We need the top half of a toy quadcopter's body. Datum: centre plane x 0, ground z 0, y forward, tail y −6.

- Bottom half: seam z 33, rising from y 54 to z 42.5 at y 59; screws from below at x ±15 (y 1; y 41, through a circuit board, top z 38), ±16 (y 83), ±7 (y 106.6). Its rear hinge housings, x ±25, y 19, are open at z 21; cover them.
- Front arms: vertical axes x ±25, y 68.7; eye bore 11.25, z 42.7 to 51.3; root 9.6 wide; swing 120° outward from 5.4° off straight back; 0.04 N m from lift. Retaining disc at z 42.5, below, with wires through it.
- Canopy: rim on z 43.5 to y 51.5, then z 55.5 from y 56; screws x ±8, y 36 and x 0, y 87. Light for its two slanting strips (x ±4.3 to ±6.7 at y 3.5, x ±8.4 to ±11 at y 27) and an aerial (x 1.2, y 10) pass up into it through the deck.
- Sensor head: snap tongues 6 and 4.6 wide, 4.35 behind and ahead of y 68, catching under z 54.4; its lead passes down at x 9.6.
- Battery top: z 35. It slides in from the tail, 32.8 wide at its face, onto a loose plug at y 69, top z 33; keep the plug down.
- Button: 2.4 stem at y 48; its shoulder lands on the deck.
- Foam ring: y 39.6, top z 41, to be squeezed.

Yearly need: 100,000.

The front arms hang from this piece, so their hinges set its structure. I mould it in ABS with 1.1 mm walls. Each arm turns on a hollow post that hangs from the roof, 10.9 mm at its tip, and the ends of the housing's slot are its stops. Two ribs run across the body at y 60.9 and 83 and tie the hinges together. The housings run into the nose with a 37° fairing.

Two ears reach down over the rear hinges. The head's slots are 6.5 and 5.1 mm wide, so the wider tongue can't enter the front one.

Ribs end 0.2 mm above the battery, with ramps that lead its nose under. A cup in the deck comes down to z 40.2 and squeezes the foam by 0.8 mm. Two gussets stiffen the deck where the button's shoulder lands. Windows under the canopy save weight.

The part in CadQuery (millimetres):

```python
"""Upper shell."""

import math
import cadquery as cq

WALL = 1.0
CASE_WALL = 1.1
TUB_WALL = 1.2
DRAFT, PIN_DRAFT, RIB = 1.0, 0.6, 1.0
PILOT_D = 1.1
CLEAR_D = 1.6
BOSS_D = 3.2
POD_X = 31.5
HINGE_X = 25
ARM = 69  # hinge to rotor shaft
SWING = 120
SPLAY = math.degrees(math.asin((POD_X - HINGE_X) / ARM))
FRONT_Y, FRONT_Z = ARM * math.cos(math.radians(SPLAY)), 47
REAR_Y, REAR_Z = 19, 16.5
HOUSING_R, HOUSING_H = 8.5, 8.5
STOP_PAD, FAIRING, BASE_D, BRACE_Y, BRACE_Z = 1.5, 37, 16, 83, 47  # what carries the arms' stops and posts
FRONT_GUSSET = 1.2
EAR_YS = (REAR_Y - HOUSING_R - STOP_PAD, REAR_Y + HOUSING_R)
POST_D, POST_BORE, POST_TOP = 10.9, 8.5, 4.5
SEAT_D, SEAT_Z = 12.3, -4.35
WIRE_GAP_H = 1.4
DISC_SCREWS = [(3.4 * math.cos(math.radians(a)), 3.4 * math.sin(math.radians(a))) for a in (145, 215)]
KEY_W, KEY_H, KEY_ANGLES = 1, 1, (115, 180, 245)  # keys on the disc's inner face centre and clock it on the post
ROOT_W = 4.8
TAIL_Y = -6
TUB_FRONT_Y = 78.5
WAIST_W = 20.2
TUB_W = 18
SEAM_Z = 33
DECK_Z = 43.5
EAR_Z = REAR_Z + POST_TOP
NOSE_SEAM_Z = FRONT_Z - POST_TOP
LID_Z = FRONT_Z + HOUSING_H
TAIL_BEVEL_Z = 36.4
DECK_Y = -2.6
TAIL_GAP = 0.7
TAIL_BEVEL = (DECK_Y - TAIL_Y) / (DECK_Z - TAIL_BEVEL_Z)
SEAM_RAMP, DECK_RAMP = (54, 59), (51.5, 56)
EAR_X, EAR_TOP_Z, EAR_SLOPE = 20.3, 35.5, 39
NOSE = [(21.5, 72), (21.5, 90, 10), (18.5, 105, 6), (11, 112.5, 4)]
NOSE_LEAN = 10
MOUTH_W = 16.6
BAND_X, BAND_H, GROOVE_X, GROOVE_W = 13.4, 0.5, 16.7, 1
STUD_X, STUD_Y, STUD_D, STUD_H = 16.3, 28.5, 5.6, 1.9
BOARD_Z, BOARD_T = 37.2, 0.8
SHELL_SCREWS = [(s * x, y, z) for x, y, z in ((15, 1, SEAM_Z), (15, 41, BOARD_Z), (16, BRACE_Y, NOSE_SEAM_Z), (7, 106.6, NOSE_SEAM_Z)) for s in (-1, 1)]
EDGE_R = 0.6  # rear edges of the deck and of the battery
CANOPY_SCREWS = [(-8, 36, DECK_Z), (8, 36, DECK_Z), (0, 87, LID_Z)]
BUTTON_Y = 48
BUTTON_STEM_D = 2.4
HEAD_Y = 68
TONGUE_WS, TONGUE_OUT, HEAD_BARB = (6, 4.6), 4.35, 0.65  # back and front tongue differ, so that the head goes in one way only
PACK_TOP = 35
PACK_FRONT_Y = 66
PLUG_T = 3
PLUG_Y = 69
PLUG_ZS = (24, 33)
BLADE_OUT = 6
LEDGE_X = 10.4
BOARD_YS = (5.5, 56.5)
BARO_AT = (0, 39.6)
PAD_WINDOW = 4
PAD_T = 3
PAD_SQUEEZE = 0.8


def tan(angle):
    return math.tan(math.radians(angle))


def both_sides(half):
    """A whole outline from its right half."""
    return [*half, *((-c[0], *c[1:]) for c in reversed(half) if c[0])]


def rect(x0, x1, y0, y1, r=0):
    return [(x0, y0, r), (x1, y0, r), (x1, y1, r), (x0, y1, r)]


def outline(corners, inset=0.0):
    """A closed wire through corners (x, y, radius), counter-clockwise, moved inward by inset."""
    points, edges, ends = [cq.Vector(c[0], c[1], 0) for c in corners], [], []
    for k, here in enumerate(points):
        come, go = (here - points[k - 1]).normalized(), (points[(k + 1) % len(points)] - here).normalized()
        turn = math.atan2(come.cross(go).z, come.dot(go))
        left = cq.Vector(-come.y - go.y, come.x + go.x, 0).normalized()
        tip, hand = here + left * (inset / math.cos(turn / 2)), math.copysign(1, turn)
        r = max(corners[k][2] - hand * inset, 0.2) if corners[k][2:] and corners[k][2] else 0
        run = r * math.tan(abs(turn) / 2)
        ends.append((tip - come * run, tip + left * (hand * r * (1 / math.cos(turn / 2) - 1)), tip + go * run, r))
    for k, (a, middle, b, r) in enumerate(ends):
        following = ends[(k + 1) % len(ends)][0]
        if r:
            edges.append(cq.Edge.makeThreePointArc(a, middle, b))
        if (following - b).Length > 1e-6:
            edges.append(cq.Edge.makeLine(b, following))
    return cq.Wire.assembleEdges(edges)


def prism(corners, z0, z1, lean=0.0, level=None, inset=0.0):
    """A drafted extrusion: the outline holds at level (z0 if left out) and leans inward, going up, by lean."""
    level = z0 if level is None else level
    return cq.Solid.makeLoft([outline(corners, inset + (z - level) * tan(lean)).translate((0, 0, z)) for z in (z0, z1)], True)


def rib(corners, tip, root, draft=PIN_DRAFT):
    """A rib, or the steel of a slot: its outline holds at the tip and grows toward the root."""
    return prism(corners, min(tip, root), max(tip, root), math.copysign(draft, tip - root), tip)


def pin(d, tip, root, draft=PIN_DRAFT):
    """A boss, or the core pin of a hole: d at the tip, growing toward the root."""
    start, way = cq.Vector(0, 0, tip), cq.Vector(0, 0, math.copysign(1, root - tip))
    height = abs(root - tip)
    if draft:
        return cq.Solid.makeCone(d / 2, d / 2 + height * tan(draft), height, start, way)
    return cq.Solid.makeCylinder(d / 2, height, start, way)


def across(profile, x0=-60, x1=60, inset=0.0):
    """A side profile (y, z), counter-clockwise, extruded along x."""
    wire = outline(profile, inset).moved(cq.Location(cq.Plane.named("YZ", (x0, 0, 0))))
    return cq.Solid.extrudeLinear(wire, [], cq.Vector(x1 - x0, 0, 0))


def block(x0, x1, y0, y1, z0, z1):
    return cq.Solid.makeBox(x1 - x0, y1 - y0, z1 - z0, cq.Vector(x0, y0, z0))


def several(shapes):
    """Shapes to be joined or cut in one step."""
    return cq.Workplane().newObject(list(shapes))


def with_mirror(shape):
    return [shape, shape.mirror("YZ")]


def pilot(bottom, joint):
    """The cored hole of a thread-forming screw, open at the joint."""
    return pin(PILOT_D + 0.04 - 2 * abs(joint - bottom) * tan(PIN_DRAFT), bottom, joint + math.copysign(0.5, joint - bottom))


def hinge_place(front, side):
    """x halfway through the swing, z toward the disc: the rear posts stand up, the front posts hang down."""
    middle = (90 - SPLAY - SWING / 2) * (-1 if front else 1)
    at = (side * HINGE_X, FRONT_Y, FRONT_Z) if front else (side * HINGE_X, REAR_Y, REAR_Z)
    turn = cq.Location((0, 0, 0), (0, 0, 1), middle if side > 0 else 180 - middle)
    return cq.Location(at) * turn * cq.Location((0, 0, 0), (1, 0, 0), 180 if front else 0)


def swept(half_width, reach):
    """The outline that a bar of this half width sweeps about the hinge."""
    c, s = math.cos(math.radians(SWING / 2)), math.sin(math.radians(SWING / 2))
    x, y = reach * c - half_width * s, reach * s + half_width * c
    return [(-half_width / s, 0), (x, -y), (reach * 1.3, 0), (x, y)]


def arm_slot(gusset):
    """The housing's slot; its two ends stop the arm. A gusset in each corner, clear of the beam's rounding, eases the notch."""
    plan, floor = swept(ROOT_W + 0.01, 12), SEAT_Z - 0.1
    flank = lambda z: -z * tan(PIN_DRAFT)
    levels = ((floor, flank(floor) + gusset), (floor + gusset, flank(floor + gusset)), (POST_TOP + 0.5, flank(POST_TOP + 0.5)))
    return cq.Solid.makeLoft([outline(plan, inset).translate((0, 0, z)) for z, inset in levels], True)


def hinge_keys(play=0.0):
    """The keys that stand on the disc's inner face; with play, their notches in the post's rim."""
    key = block(POST_BORE / 2 - 10 * play, POST_D / 2 - 0.15 + 15 * play, -KEY_W / 2 - play, KEY_W / 2 + play, -KEY_H - 6 * play, 0.5)
    return [key.moved(cq.Location((0, 0, 0), (0, 0, 1), angle)) for angle in KEY_ANGLES]


def hinge_post():
    floor = WALL / 2 - HOUSING_H
    post = (
        cq.Workplane(obj=pin(POST_D, POST_TOP, floor))
        .union(pin(SEAT_D, SEAT_Z, floor))
        .cut(pin(POST_BORE, floor - 0.5, POST_TOP + 1))
        .cut(rib(rect(0.4, 8, -7, 7), -WIRE_GAP_H - 0.2, POST_TOP + 1))  # window for the wires
    )
    for x, y in DISC_SCREWS:
        post = post.union(pin(BOSS_D, POST_TOP, floor).translate((x, y, 0)))
        post = post.cut(pilot(POST_TOP - 5, POST_TOP).translate((x, y, 0)))
    return post.cut(several(key.translate((0, 0, POST_TOP)) for key in hinge_keys(0.03)))


def front_housing_plan():
    """A fairing runs from each housing into the nose, in line with the force on the open arm's stop."""
    out, r, bend = HINGE_X + HOUSING_R, HOUSING_R - 0.1, FRONT_Y + HOUSING_R * tan(FAIRING / 2)
    return both_sides([(out, FRONT_Y - HOUSING_R, r), (out, bend, r), (TUB_W, bend + (out - TUB_W) / tan(FAIRING))])


def post_bases(front):
    """A collar above each front arm's eye ties the post's seat to the walls of the housing."""
    root = WALL / 2 - HOUSING_H
    collar = pin(BASE_D, SEAT_Z - 0.3, root).cut(pin(POST_D - 1, SEAT_Z, root - 1, 0))
    return [collar.moved(hinge_place(front, side)) for side in (-1, 1)]


def above_seam(gap):
    """All that lies above the stepped seam of the shells."""
    tail = [(-60, SEAM_Z + gap), (EAR_YS[0] - 5, SEAM_Z + gap), (EAR_YS[0] - 4, SEAM_Z)]
    return across([*tail, (SEAM_RAMP[0], SEAM_Z), (SEAM_RAMP[1], NOSE_SEAM_Z), (180, NOSE_SEAM_Z), (180, 120), (-60, 120)], -80, 80)


def under_deck(wall=0.0):
    """All that lies under the deck, its ramp and the lid of the nose."""
    profile = [(TAIL_Y - 12 * TAIL_BEVEL, TAIL_BEVEL_Z - 12), (TAIL_Y - 12 * TAIL_BEVEL, 0), (140, 0), (140, LID_Z), (DECK_RAMP[1], LID_Z), (DECK_RAMP[0], DECK_Z), (DECK_Y, DECK_Z, EDGE_R)]
    return across(profile, inset=wall)


def upper_body(wall=0.0):
    """The upper shell's skin, or with a wall the room inside it."""
    waist = both_sides([(WAIST_W, TAIL_Y, 0.6), (WAIST_W, TUB_FRONT_Y - 4, 4)])
    low, out = EAR_Z - wall, HINGE_X + HOUSING_R + 1
    top = EAR_TOP_Z - wall / math.cos(math.radians(EAR_SLOPE))
    gable = both_sides([(out, 10), (out, top - (out - WAIST_W) * tan(EAR_SLOPE)), (WAIST_W - 2, top + 2 * tan(EAR_SLOPE))])
    gable_wire = outline(gable).moved(cq.Location(cq.Plane.named("XZ")))
    ears = (
        cq.Workplane(obj=prism(rect(-HINGE_X - HOUSING_R, HINGE_X + HOUSING_R, *EAR_YS, HOUSING_R - 0.1), low, DECK_Z, DRAFT, EAR_Z, wall))
        .intersect(cq.Solid.extrudeLinear(gable_wire, [], cq.Vector(0, 40, 0)))
    )
    shoulders = (
        cq.Workplane(obj=prism(front_housing_plan(), NOSE_SEAM_Z - wall, LID_Z - wall, DRAFT, NOSE_SEAM_Z, wall))
        .edges(">Z")
        .fillet(1.6 - wall)
    )
    nose = (
        cq.Workplane(obj=prism(both_sides(NOSE), NOSE_SEAM_Z - wall, LID_Z - wall, NOSE_LEAN, NOSE_SEAM_Z, wall))
        .edges(">Z")
        .filter(lambda e: e.Center().y > NOSE[0][1] + 5)
        .fillet(1.6 - wall)
    )
    body = cq.Workplane(obj=prism(waist, SEAM_Z - 1 - wall, LID_Z + 1, DRAFT, SEAM_Z, wall)).intersect(under_deck(wall))
    if not wall:
        body = body.intersect(above_seam(TAIL_GAP))
    return body.union(several([ears.val(), shoulders.val(), nose.val()]))


def upper_openings():
    """The arm slots, the room between the ears and the battery's mouth, open toward the seam."""
    return [*(arm_slot(FRONT_GUSSET).moved(hinge_place(True, side)) for side in (-1, 1)), rib(rect(-EAR_X, EAR_X, EAR_YS[0] - 1, EAR_YS[1] + 1), SEAM_Z, EAR_Z - 1),
            rib(rect(-MOUTH_W, MOUTH_W, TAIL_Y - 2, TAIL_Y + 2.2), TAIL_BEVEL_Z, SEAM_Z - 1)]


def hold_down(x, y0, y1):
    """A rib over the battery, with a ramp that leads the pack's nose under it."""
    tip = PACK_TOP + 0.2
    ramp = across([(y0 - 1, tip - 1), (y1 - 1, tip - 1), (y1 - 1, tip), (y0 - 1, BOARD_Z + 0.6)], x - 2, x + 2)
    return rib(rect(x - CASE_WALL / 2, x + CASE_WALL / 2, y0, y1), tip, (DECK_Z if y1 < DECK_RAMP[0] else LID_Z) - WALL / 2).cut(ramp)


def pad_dimple(wall=0.0):
    """A cup in the deck that closes the barometer's foam ring from above."""
    cup = pin(PAD_WINDOW + 3 - 2 * wall, BOARD_Z + BOARD_T + PAD_T - PAD_SQUEEZE + wall, DECK_Z - WALL / 2 + wall, 3)
    return cup.translate((*BARO_AT, 0))


def tongue_slots(out, low, high):
    """Slots for the head's two tongues, with room for them to spring inward."""
    return [block(-width / 2 - 0.25, width / 2 + 0.25, *sorted((HEAD_Y + way * (TONGUE_OUT - WALL - HEAD_BARB - 0.2), HEAD_Y + way * out)), low, high) for way, width in zip((-1, 1), TONGUE_WS)]


def make_upper_shell():
    ceiling = lambda y: (DECK_Z if y < DECK_RAMP[0] else LID_Z) - WALL / 2
    edge = WAIST_W - (DECK_Z - SEAM_Z) * tan(DRAFT)

    # raised band with its groove along each edge of the deck
    band = (
        cq.Workplane(obj=prism(rect(BAND_X, edge, DECK_Y - 1, DECK_RAMP[0] - 1), DECK_Z - 0.5, DECK_Z + BAND_H, 20, DECK_Z))
        .intersect(under_deck().translate((0, BAND_H * TAIL_BEVEL, BAND_H)))
        .cut(block(edge, edge + 1, DECK_Y - 2, DECK_RAMP[0], DECK_Z - 1, DECK_Z + 1))
        .cut(rib(rect(GROOVE_X - GROOVE_W / 2, GROOVE_X + GROOVE_W / 2, DECK_Y - 1, STUD_Y), DECK_Z + 0.05, DECK_Z + 1, 10))
        .cut(block(0, STUD_X, STUD_Y - 1, DECK_RAMP[0], DECK_Z - 1, DECK_Z + 1))
    )
    stud = (
        cq.Workplane(obj=pin(STUD_D, DECK_Z + STUD_H, DECK_Z - 0.2, 2))
        .edges(">Z")
        .chamfer(0.4)
        .cut(pin(STUD_D - 2.4, DECK_Z + STUD_H - 0.3, DECK_Z + 3, 20))
        .translate((STUD_X, STUD_Y, 0))
    )

    # two beams across the body carry the front hinges
    braces = cq.Workplane()
    for y, half in ((FRONT_Y - HOUSING_R + CASE_WALL / 2 + 0.15, HINGE_X - ROOT_W - 0.3), (BRACE_Y, HINGE_X)):
        braces = braces.union(rib(rect(-half, half, y - CASE_WALL / 2, y + CASE_WALL / 2), BRACE_Z, LID_Z))
    opened = hinge_place(True, 1) * cq.Location((0, 0, 0), (0, 0, 1), -SWING / 2)
    braces = (
        braces.union(several(post_bases(True)))
        .union(several(with_mirror(rib(rect(5.7, 10, -ROOT_W - 4.5, -ROOT_W - 0.3), POST_TOP - 2, -HOUSING_H).moved(opened))))  # backs the stop
        .union(several(with_mirror(rib(rect(1, 10, -ROOT_W - 6, -ROOT_W - 0.3), SEAT_Z - 0.3, -HOUSING_H).moved(opened))))
        .intersect(upper_body(WALL / 2))
    )

    # stiffens the deck where the button's shoulder lands
    gusset = cq.Workplane(obj=rib(rect(3.6, 3.6 + CASE_WALL, BUTTON_Y - 4, DECK_RAMP[1]), LID_Z, DECK_Z - WALL / 2)).cut(
        several([under_deck(WALL / 2), across([(BUTTON_Y - 5, DECK_Z), (DECK_RAMP[1] + 1, LID_Z - 2), (DECK_RAMP[1] + 1, LID_Z + 1), (BUTTON_Y - 5, LID_Z + 1)])])
    )

    post = hinge_post().val()
    shell = (
        upper_body()
        .union(several([*with_mirror(band.val()), *with_mirror(stud.val())]))
        .cut(upper_body(CASE_WALL))
        .cut(several(upper_openings()))
        .union(several([braces.val(), *(post.moved(hinge_place(True, side)) for side in (-1, 1))]))
    )
    for x, y, z in SHELL_SCREWS:
        tip = z + BOARD_T * (z == BOARD_Z)
        shell = shell.union(pin(BOSS_D, tip, ceiling(y)).translate((x, y, 0)))
        shell = shell.cut(pilot(min(tip + 5.5, ceiling(y) - 0.5), tip).translate((x, y, 0)))

    # Ramped ribs that hold the battery down, a peg that keeps its plug, and tabs that locate the shell
    shell = (
        shell.union(several([hold_down(x, -1, 4) for x in (-LEDGE_X, LEDGE_X)] + [hold_down(0, BOARD_YS[1] + 0.6, PACK_FRONT_Y - BLADE_OUT + 1.6)]))
        .union(rib(rect(-CASE_WALL / 2, CASE_WALL / 2, PLUG_Y - PLUG_T / 2, PLUG_Y + PLUG_T / 2), PLUG_ZS[1] + 0.05, ceiling(PLUG_Y)))
        .union(several(with_mirror(rib(rect(WAIST_W - 2.6, WAIST_W - TUB_WALL - 0.15, 2.4, 2.4 + RIB), SEAM_Z - 2, ceiling(0)))))
        .union(several(with_mirror(rib(rect(WAIST_W - 2, WAIST_W - 0.7, 2.4, 2.4 + RIB), SEAM_Z + TAIL_GAP, ceiling(0)))))
    )

    # windows for light, aerial and leads; guide of the button
    windows = [
        rib(both_sides([(5.5, 1.5), (7.5, 4.5), (11, 30), (5, 33.5)]), DECK_Z - 2, LID_Z + 1),
        *with_mirror(rib(rect(5, 12, 39.5, DECK_RAMP[1] + 1.3), DECK_Z - 2, LID_Z + 1)),
        pin(BUTTON_STEM_D + 0.6, DECK_Z - 2, LID_Z + 1).translate((0, BUTTON_Y, 0)),
    ]
    shell = (
        shell.cut(several(windows))
        .union(several(with_mirror(gusset.val())))
        .union(pad_dimple())
        .cut(pad_dimple(CASE_WALL))
        .cut(several([*tongue_slots(TONGUE_OUT + 0.1, LID_Z - CASE_WALL - 0.01, LID_Z + 1),
                      *with_mirror(prism(rect(6, 12.5, HEAD_Y - 6, BRACE_Y - 3, 1), LID_Z - CASE_WALL - 0.01, LID_Z + 1))]))  # the head's catches and the way for its lead
    )
    for window in (both_sides([(10.5, HEAD_Y + 22.5, 1), (5, HEAD_Y + 30.5, 1)]), rect(3.5, 11, BRACE_Y + 2, BRACE_Y + 6, 1), rect(-11, -3.5, BRACE_Y + 2, BRACE_Y + 6, 1)):
        shell = shell.cut(prism(window, LID_Z - CASE_WALL - 0.01, LID_Z + 1))  # saves weight under the canopy
    for x, y, z in CANOPY_SCREWS:
        shell = shell.cut(pin(CLEAR_D, z - 2, z + 1, 0).translate((x, y, 0)))
    return shell


result = make_upper_shell()
```
